Users hold a small optical cell by two opposite sides, and this part is the outer skin of each. The rest of the cell is black walls and clear windows, so these sides must be easy to tell from both.

- Inner neighbour: a flat black wall, 10 mm deep and 45 mm high. Its back is the datum.
- The cell's outside lies 0.65 to 0.75 mm from that datum, where it slides in a sprung holder.
- At front and back, windows 10 mm apart seal against the part's edges. Their corners at foot and rim are cut off by 0.5 mm at 45 degrees, and this part should run flush with them.
- Fingers in wet gloves pinch it with up to 5 N to pull the cell out against a 2 N drag.
- All neighbours are quartz glass, joined to it permanently and without filler.
- It sees ethanol, bleach and steam at 121 °C.
- Yearly need: 10,000.

I use clear quartz glass and grind the outside matt. When dry, it then looks paler than both the black walls and the clear windows, and no paint can wear off. How well it shows when wet is to be tested. The matt face also gives grip: with friction of 0.3 on two sides, a 2 N drag needs a pinch of 2 / (2 × 0.3) = 3.3 N, within the 5 N given.

The shape is a flat plate, 10 by 45 mm and 0.7 mm thick, in the middle of the allowed band. The wall's back is flat over its full height, so the seam face is one open flat too, lapped and polished for fusing.

A plate this thin is fragile, so it is sawn from thicker sheet and ground to size only once the wall backs it. The outer edges at foot and rim get 0.5 mm bevels, flush with the windows' corners, which leaves 0.2 mm of edge above the seam. The long edges stay square because the windows seal there.

The model, in build123d:

```python
"""Side plate. Flat frosted grip plate; the seam to its black wall is z = 0."""

from build123d import *

HEIGHT = 45  # standard cuvette
PATH = 10  # between the windows: the depth of every piece of the core
SIDE = 0.7
BEVEL = 0.5  # on all twelve outer edges of the fused cell
STANDING = (Align.CENTER, Align.MIN, Align.MIN)  # all pieces are drawn flat, with the foot at y = 0

with BuildPart() as plate:
    Box(PATH, HEIGHT, SIDE, align=STANDING)
    chamfer(plate.edges().filter_by(Axis.X).group_by(Axis.Z)[-1], BEVEL)

result = plate.part
```
